In a direct-drive propeller motor, the rotor's bell hangs on this shaft, which turns in two ball bearings. Heights are from the motor's foot.

- Bearings: 8 mm bore, at 0 to 5 and 14 to 19 mm. The finished rotor is slid into them, so their inner rings must slide on.
- Bell: aluminium, with an 8 mm bore from 19.6 to 31 mm, fixed for good.
- Wave washer: round the shaft from 19 to 19.6 mm, between the upper inner ring and the bell. It preloads the bearings with 20 N.
- Propeller hub: sits on the bell at 31 mm and is centred by a 10 mm recess, 2.3 mm deep.
- Thrust of 47 N pulls the bell upward and must reach the lower bearing's inner ring from below. The rotor has to come out for service.
- The motor's torque goes from bell to hub directly.
- The arm's tube lies 5.5 mm below the foot.
- Up to 4,600 rpm, outdoors; 360 a year.

Two fits on one nominal 8 mm settle this shaft. The bearing length is ground to 7.992 mm, which slides into the inner rings. The bell's length is 8.03 mm, a press fit. The smaller end leads, so it passes through the bell's bore freely before the press begins.

A head, 9.94 mm across and 2 mm high, sits on top of the bell. It centres the hub, and the bell pulls up against it: 47 N of thrust and 20 N from the wave washer, on about 19.5 mm², make 3.4 MPa, which is little for aluminium. At the other end a groove takes a size 6 clip right under the lower bearing, which passes the thrust on and comes off for service. The shaft ends 2.2 mm below the foot, clear of the tube.

Stainless 420 is turned, hardened to 48 HRC, and ground on both seats in one holding, so that bell and bearings share an axis.

CAD program (CadQuery, mm):

```python
"""Motor shaft. Its head centres the hub and carries the thrust; grooved for a DIN 6799 clip, size 6"""

import cadquery as cq

LEAD_IN = 0.3
BEARING = (8, 16, 5)
BEARING_Z = (0, 14)
WAVE_H = 0.6
SEAT_Z = 31
SHAFT_HEAD = (10, 2)
SHAFT_END = -2.2
BELL_PRESS = 0.03
JOURNAL_PLAY = 0.008


def turned(profile):
    """A solid of revolution about z from (radius, z) points."""
    return cq.Workplane("XZ").polyline(profile).close().revolve(360, (0, 0), (0, 1))


BELL_Z = BEARING_Z[1] + BEARING[2] + WAVE_H


def shaft_seats(stock=0.0):
    """The ground seats of the bearings and of the bell, as (radius, z)."""
    journal, seat = (BEARING[0] - JOURNAL_PLAY) / 2 + stock, (BEARING[0] + BELL_PRESS) / 2 + stock
    return [(journal, SHAFT_END + LEAD_IN + stock), (journal, BELL_Z - WAVE_H), (seat, BELL_Z), (seat, SEAT_Z)]


stock = 0.0

(tip, *seats), head, top = shaft_seats(stock), SHAFT_HEAD[0] / 2 - 0.03, SEAT_Z + SHAFT_HEAD[1]
groove = [(tip[0], -0.75), (3, -0.75), (3, 0), (tip[0], 0)]

result = turned([(0, SHAFT_END), (tip[0] - stock - LEAD_IN, SHAFT_END), tip, *groove, *seats, (head, SEAT_Z), (head, top), (0, top)])
```
